The hollow handle of a kettle holds a mains switch and its leads, and needs an outer closure that only a tool can remove. Measured out from the jug's axis and up from the table, the seam passes through (86, 200), (120, 142) and (98, 55) at a width of about 26 mm; the handle offers two bosses for 2.9 mm screws that face outward at (114, 150) and (93, 54), and at the top a plate 2 mm thick, 58 to 60 mm out, with two openings 4.8 mm high at 204.7 up, which reach from 5.6 to 8.3 mm either side of centre, and to 9.2 mm in the plate's outer 1 mm. A rocker of 34 × 14 mm, tilted 22 degrees, swings 14 degrees about (93.3, 200.8), and at the foot a lead tunnel 13 mm wide, between the housing, 75.5 mm out, and the outer face of the handle's spine, 83 mm out, is open behind and below from 25.5 mm up and must be shut to fingers yet drain; 200,000 a year.

This is a shell 2 mm thick in flame-retardant polypropylene, since live leads lie behind it. At the top two prongs snap behind the plate. Their 0.7 mm barbs bend them over about 11 mm, which strains the root by 1.5 × 2.7 × 0.7 / 11² = 2.3 %, little enough for this plastic. Two screws in deep wells hold the rest, so the cover can't be opened by hand.

The rocker's window is longer than the rocker, because its skirt swings forward. Two ribs reach into the handle's channel and centre the long sides.

At the foot a tail 12.8 mm wide closes the tunnel's back and forms its floor, with a drain notch at each corner beside the leads. A test finger's tip can just enter these notches, so they need checking.

The mould parts just outside the seam, with slides for the window and the barbs.

CAD program (CadQuery, mm):

```python
"""Handle cover."""

import math

import cadquery as cq

WALL = 2
RIB = 1.4
ST29 = (2.1, 3.3, 6.2, 6.5)
BAND_T = 0.5
BASE_R = 76
SEAT_R = BASE_R - BAND_T
BOARD_OUT = 73.2
LOOP = (((48, 181), (52, 215), 7.8, 12.4, 1), ((65, 180), (70, 211.4), 7.3, 12.6, 1), ((78.5, 176.8), (88, 205.8), 6.5, 12.8, 1),
        ((89, 172.7), (103.5, 199.3), 6, 13, 0.95), ((95.7, 166.5), (114.5, 186.8), 6, 13, 0.8), ((99.7, 157), (120.7, 169), 6, 13, 0.7),
        ((103, 140), (125.5, 143), 6, 13, 0.62), ((104.7, 117), (127.5, 119), 6, 13, 0.62), ((103.8, 98), (126.8, 96), 6, 13, 0.62),
        ((101.5, 84), (122.8, 76), 6, 13, 0.65), ((98, 75), (114.5, 61.5), 6, 12.9, 0.7), ((90.5, 68), (101.5, 50.5), 5.8, 12.6, 0.8),
        ((79, 59.5), (89, 42), 5.5, 12.3, 0.85), ((68, 52), (77, 34.5), 5.5, 12, 0.85))
SPINE_W = 27
SPINE_Z = 25.5
SPINE_FOOT_R, SPINE_TOP_R = 83, 60
SPINE = ((SPINE_FOOT_R, 54), (82.6, 71), (81, 88), (78.3, 106), (75, 123), (71, 140),
         (65.8, 157), (61, 174), (SPINE_TOP_R, 185))  # outer radius, z
WIRE_Z = 42.5
TAIL_W = 12.8
TAIL_DRAIN = 2.5
PRONG_Y, PRONG_Z, PRONG_T, PRONG_H, PRONG_L, BARB = 8.2, 204.7, 1.8, 4.4, 8, 0.7
COVER_RIBS, COVER_BOSSES = (120, 92), ((114, 150), (93, 54))  # z; x and z
PIVOT = (93.3, 0, 200.8)
SWITCH_TILT = 22
ROCKER_L = 34
ROCKER_W = 14
CATCH_PLAY = 0.2


def pin(d, tip, root, draft=0.6):
    """A drafted boss or core pin along z, d across at its tip."""
    length = root - tip
    return cq.Solid.makeCone(d / 2, d / 2 + length * math.tan(math.radians(draft)), length, cq.Vector(0, 0, tip), cq.Vector(0, 0, 1))


def rib(length, thick, tip, root, y, z, draft=0.6):
    """A drafted rib or slot that stands along x, through y and z; length (in z) by thick (in y) at its tip."""
    grow = 2 * abs(root - tip) * math.tan(math.radians(draft))
    return (
        cq.Workplane("YZ", origin=(tip, y, z))
        .rect(thick, length)
        .workplane(offset=root - tip)
        .rect(thick + grow, length + grow)
        .loft(ruled=True)
    )


def arch(foot, crown, half, full):
    """A U across y: open end at foot, closed end at crown; full runs from 0.6 (oval) to 1 (squarish)."""
    rise, y = (crown - foot) * (3.2 / (full + 2)), cq.Vector(0, 1, 0)
    shoulder = half - 0.07 * full * rise.Length
    side = ((half, 0), (shoulder, full), (shoulder * full, 1))
    curve = cq.Edge.makeBezier([foot + y * w + rise * h for w, h in side] + [foot - y * w + rise * h for w, h in side[::-1]])
    return cq.Wire.assembleEdges([curve, cq.Edge.makeLine(curve.endPoint(), curve.startPoint())])


def loop_rows(count=27):
    """Evenly spaced sections as inner point, point on the cover's seam, outer point, outward direction, half width and fullness."""
    run = [0.0]
    for a, b in zip(LOOP, LOOP[1:]):
        run.append(run[-1] + math.dist(a[1], b[1]))
    curves = [
        cq.Edge.makeSpline([cq.Vector(*row[point], row[size]) for row in LOOP], parameters=run)
        for point, size in ((0, 3), (1, 2), (1, 4))
    ]
    rows = []
    for k in range(count):
        (xi, zi, half), (xo, zo, cap_h), (_, _, full) = (
            curve.positionAt(run[-1] * k / (count - 1), mode="parameter").toTuple() for curve in curves
        )
        inner, outer = cq.Vector(xi, 0, zi), cq.Vector(xo, 0, zo)
        out = (outer - inner).normalized()
        rows.append((inner, outer - out * cap_h, outer, out, half, full))
    return rows


ROWS = loop_rows()


def channel(inset):
    """The handle's loop up to a little past the seam, smaller all round by inset."""
    return cq.Workplane(obj=cq.Solid.makeLoft(
        [arch(seam + out * (1.5 + inset / 2), inner + out * inset, half - inset, full) for inner, seam, _, out, half, full in ROWS]
    ))


def cap(inset):
    """The cover from a little inside the seam, smaller all round by inset."""
    return cq.Workplane(obj=cq.Solid.makeLoft(
        [arch(seam - out * (1 + inset / 2), outer - out * inset, half - inset, 0.9) for _, seam, outer, out, half, _ in ROWS]
    ))


def beyond_seam():
    """All that lies on the cover's side of the seam."""
    seam = [(row[1].x, row[1].z) for row in ROWS]
    return (
        cq.Workplane("XZ", origin=(0, 60, 0))
        .spline(seam)
        .lineTo(seam[-1][0], -20)
        .lineTo(180, -20)
        .lineTo(180, 260)
        .lineTo(seam[0][0], 260)
        .close()
        .extrude(120)
    )


def within_spine(grow=0):
    """The round body inside the outer face of the spine, the handle's wall toward the jug; the cover is cut back to clear it."""
    points = [(r + grow, z) for r, z in SPINE]
    return (
        cq.Workplane("XZ")
        .spline(points, tangents=((0, 1), (0, 1)))
        .lineTo(points[-1][0], 250)
        .lineTo(0, 250)
        .lineTo(0, 0)
        .lineTo(points[0][0], 0)
        .close()
        .revolve(360, (0, 0, 0), (0, 1, 0))
        .rotate((0, 0, 0), (0, 0, 1), 180)
    )


def rocker_window():
    window = (
        cq.Sketch()
        .rect(ROCKER_L * math.cos(math.radians(SWITCH_TILT)) + 2.6, ROCKER_W + 0.8)
        .vertices()
        .fillet(6.6)
    )
    return (
        cq.Workplane(origin=(PIVOT[0] - 0.6, PIVOT[1], PIVOT[2] - 14))  # the rocker's skirt swings forward
        .placeSketch(window)
        .extrude(60, taper=-0.6)
    )


def prongs():
    """The pair of snap prongs at the top of the cover; they stand free for PRONG_L, and their barbs catch behind the root plate."""
    catch = math.sqrt((SPINE_TOP_R - WALL) ** 2 - (PRONG_Y + BARB) ** 2) - CATCH_PLAY
    root, free = SPINE_TOP_R + 28, SPINE_TOP_R + PRONG_L
    tip, shoulder, low, high, inner = catch - 2.2, SPINE_TOP_R - 0.7, PRONG_Z - PRONG_H / 2, PRONG_Z + PRONG_H / 2, PRONG_Y - PRONG_T
    side = (
        cq.Workplane("XZ")
        .polyline([(tip, low + 0.05), (root, low - 0.3), (root, PRONG_Z + 8), (free, PRONG_Z + 8), (free, high + 0.05), (tip, high - 0.07)])
        .close()
        .extrude(-10)
    )
    return (
        cq.Workplane(origin=(0, 0, PRONG_Z - 9))
        .polyline([(tip, inner), (root, inner - 0.35), (root, PRONG_Y + BARB + 0.35), (shoulder, PRONG_Y + BARB + 0.05), (shoulder, PRONG_Y),
                   (catch, PRONG_Y), (catch, PRONG_Y + BARB), (catch - 0.4, PRONG_Y + BARB), (tip, PRONG_Y - 0.3)])
        .close()
        .extrude(18)
        .intersect(side)
        .mirror("XZ", union=True)
        .cut(outside)
    )


COVER_SCREWS = [cq.Location(cq.Vector(x + WALL, 0, z), cq.Vector(0, 1, 0), 90) for x, z in COVER_BOSSES]


def cover_tail():
    """It closes the back of the lead tunnel and is its floor, so that no finger reaches the leads."""
    inner, outer, front, floor = SPINE_FOOT_R - 1.5, SPINE_FOOT_R + 0.5, SEAT_R + 0.2, SPINE_Z + RIB
    section = (
        cq.Sketch()
        .polygon([(front, SPINE_Z + 0.1), (outer, SPINE_Z), (outer, WIRE_Z), (inner, WIRE_Z), (inner, floor + 0.1), (front, floor),
                  (front, SPINE_Z + 0.1)])
        .vertices(cq.selectors.NearestToPointSelector((inner, floor + 0.1, 0)))
        .fillet(1)
    )
    tail = (
        cq.Workplane("XZ")
        .placeSketch(section)
        .revolve(360, (0, 0, 0), (0, 1, 0))
        .rotate((0, 0, 0), (0, 0, 1), 180)
        .intersect(rib(2 * WIRE_Z, TAIL_W, outer, BOARD_OUT, 0, SPINE_Z, -0.6))
    )
    for side in (1, -1):  # drains in its corners toward the jug, beside the leads
        tail = tail.cut(rib(4 * RIB, 2 * TAIL_DRAIN, SEAT_R + TAIL_DRAIN, BOARD_OUT, side * TAIL_W / 2, SPINE_Z))
    return tail


cover_side = beyond_seam()
lining = cap(WALL / 2)
outside = cover_side.cut(lining)

# they reach into the channel and centre the cover
ribs = rib(RIB - 0.3, SPINE_W, 110, 130, 0, COVER_RIBS[0]).union(rib(RIB - 0.3, SPINE_W, 110, 130, 0, COVER_RIBS[1]))
ribs = ribs.intersect(lining).intersect(cover_side.union(channel(WALL + 0.15)))

part = (
    cap(0)
    .intersect(cover_side)
    .cut(within_spine(0.25))
    .union(cover_tail())
    .cut(cap(WALL))
    .union(ribs)
    .union(prongs())
)
for place in COVER_SCREWS:  # wells for the two screws, so that only a tool uncovers the wiring
    well = cq.Workplane(obj=pin(ST29[3] + 2 * RIB, -WALL, 20).moved(place)).cut(outside)
    part = part.union(well).cut(pin(ST29[3], 0, 22).moved(place)).cut(pin(ST29[1], -WALL, 0).moved(place))

result = part.cut(rocker_window())
```
